- The outer half of a drone's folding arm. It carries one rotor unit at its tip.
- Datum: the root end.
- Root: a half-shell of 40.1 mm bore is bonded to one side and held by two M3 screws at 19 and 37 mm. They enter square to the thrust, into a liner made to suit the tube's bore. The joint clamps the tube up to 65 mm.
- A lock sleeve with a 40 mm O-ring slides along the outside.
- Tip: the rotor unit clamps over 70 mm of 40 mm round tube, with its axis at 371 mm.
- A cable with a 22 x 12 x 24 mm plug is drawn through the inside, and hands hold the ends.
- Load: 147 N of peak thrust, across the tube at the rotor's axis.
- Outdoors, in pesticide and fertiliser.
- 12,000 a year.

The rotor clamp, the half-shell and the sliding sleeve all want a 40 mm round outside, so only wall and material are open. I use drawn 6061-T6 tube with a 1.5 mm wall, anodised against fertiliser.

The bending is greatest where the tube leaves the joint: 147 N x 306 mm = 45 N m. On a section modulus of 1,683 mm³ that is 27 MPa, far below yield. The rotor rises by about 0.6 mm between joint and tip. Carbon would be lighter, at several times the price.

The length is 407 mm: 371 to the rotor's axis, 35 for half its clamp, and 1 to spare. The 37 mm bore lets the plug through with room to turn.

The tube is sawn and both ends are faced. A 0.3 mm chamfer inside and out takes off the edge that would cut hands and cable. The two 3.2 mm screw holes go through one wall only, at the side, where thrust causes the least bending stress.

The part in build123d (millimetres):

```python
"""Outer tube."""

from build123d import *

TUBE_D = 40
TUBE_BORE = 37
OUTER_START, OUTER_L = -5, 407  # its end is the seat of a rotor unit for 40 mm tube
TUBE_CHAMFER = 0.3  # hands and leads pass over both ends of an outer tube
LEAF_SCREWS, LEAF_SCREW_R = (14, 32), 22.6


def oblong(x0, x1, y0, y1):
    return [(x0, y0), (x1, y0), (x1, y1), (x0, y1)]


def turned(profile):
    """A solid of revolution about z from its (radius, height) corners."""
    with BuildPart() as solid:
        with BuildSketch(Plane.XZ):
            Polygon(*profile, align=None)
        revolve(axis=Axis.Z)
    return solid.part


def tube(d, bore, length):
    return turned(oblong(bore / 2, d / 2, 0, length))


ALONG_X = Rot(0, 90, 0)
AGAINST_Y = Rot(90, 0, 0)
LEAF_SCREW_PLACES = [Pos(x, -LEAF_SCREW_R, 0) * AGAINST_Y for x in LEAF_SCREWS]

with BuildPart() as arm:
    add(ALONG_X * tube(TUBE_D, TUBE_BORE, OUTER_L))
    chamfer(arm.edges().filter_by(GeomType.CIRCLE), TUBE_CHAMFER)
    with Locations(*[Pos(-OUTER_START, 0, 0) * place for place in LEAF_SCREW_PLACES]):
        Hole(1.6, 10)

result = arm.part
```
